Base of a mower's cutting deck; it carries engine and generator, about 22 kg. Datum: engine shaft, x rearward, y sideways.

- Engine: three M8 on a 203 mm circle at 60, 180 and 300 degrees; 118 mm pulley below.
- Generator: shaft at x 248.5, M8 at ±45, ±60 from it. It slides 20 forward and 10 back for the belt. Cooling air blows down through a 94 mm circle round its shaft.
- Belt screw's lug: x 240 to 250, y −92, 28 wide.
- Below: round skirt, 291 outside radius; chute back to x 327, y ±110.
- Lift towers: feet 64 × 8, centred at x −264 and 161, y ±207.5.
- Belt guard, M6: x −95 and 225, y ±85.
- Generator cover, M6: x 195 and 298, y ±165; feet to x 321, y ±176.

Frame plates stand 596 apart. Stones strike from below. 400 a year.

Everything on the deck takes its position from this plate, so one laser-cut blank holds every hole and no later drilling can shift them. It is 4 mm S235; the welded skirt stiffens it.

The outline is a 295 mm radius disc, 4 mm beyond the skirt for a weld and 3 mm clear of the frame plates. A rectangle in front, 448 mm wide, supports the front towers. One at the rear, out to x 333 and 360 mm wide, covers the chute and the generator cover's feet.

The centre hole is 124 mm, so the engine lifts out with its pulley on. The generator's bolts have 9 mm slots with 30 mm between end centres, for its full slide. Its shaft and air share an opening 94 mm wide, lengthened by 10 mm for tensioning.

Guard and cover holes are 8.7 mm, for pressed-in M6 nuts, so nobody has to hold a nut on the far side.

The model, in OpenSCAD:

```openscad
// Deck plate.

$fn = 96;

SIDES = [-1, 1];  // left, right
CLEAR_M8 = 9;
CLINCH_HOLE = 8.7;
PLATE = 4;
DECK_R = 295;
DECK_FRONT = -298;
DECK_FRONT_Y = 224;
DECK_REAR = 333;
DECK_REAR_Y = 180;
ENGINE_PCD = 203;
ENGINE_BOLTS = [for (a = [60, 180, 300]) ENGINE_PCD / 2 * [cos(a), sin(a)]];
GEN_X = 248.5;
GEN_SLIDE = [-20, 10];
GEN_BOLTS = [for (u = SIDES, v = SIDES) [u * 45, v * 60]];  // outside the belt's runs, where a socket reaches them
GEN_DUCT_R = 47;
GUARD_Y = 72;
GUARD_BOLTS = [for (x = [-95, 225], s = SIDES) [x, s * (GUARD_Y + 13)]];
COVER_Y = 150;
COVER_BOLTS = [for (x = [195, 298], s = SIDES) [x, s * (COVER_Y + 15)]];

eps = 0.1;

module rounded_rectangle(size, r) {
    offset(r = r)
        square([size[0] - 2 * r, size[1] - 2 * r], center = true);
}

// Slot along x, travel between the centres of its ends
module slot(travel, d) {
    hull()
        for (s = SIDES)
            translate([s * travel / 2, 0])
                circle(d = d);
}

module outline() {
    circle(r = DECK_R, $fn = 360);
    translate([DECK_FRONT / 2, 0])
        rounded_rectangle([-DECK_FRONT, 2 * DECK_FRONT_Y], 10);
    translate([DECK_REAR / 2, 0])
        rounded_rectangle([DECK_REAR, 2 * DECK_REAR_Y], 10);
}

module openings() {
    circle(r = 62);
    for (p = ENGINE_BOLTS)
        translate(p)
            circle(d = CLEAR_M8);
    // passes the generator's shaft and its air
    translate([GEN_X + GEN_SLIDE[1] / 2, 0])
        slot(GEN_SLIDE[1], 2 * GEN_DUCT_R);
    // the generator slides to take the belt and to tension it
    translate([GEN_X + (GEN_SLIDE[0] + GEN_SLIDE[1]) / 2, 0])
        for (p = GEN_BOLTS)
            translate(p)
                slot(GEN_SLIDE[1] - GEN_SLIDE[0], CLEAR_M8);
    for (p = concat(GUARD_BOLTS, COVER_BOLTS))
        translate(p)
            circle(d = CLINCH_HOLE);
}

difference() {
    translate([0, 0, -PLATE])
        linear_extrude(height = PLATE)
            outline();
    translate([0, 0, -PLATE - eps])
        linear_extrude(height = PLATE + 2 * eps)
            openings();
}
```
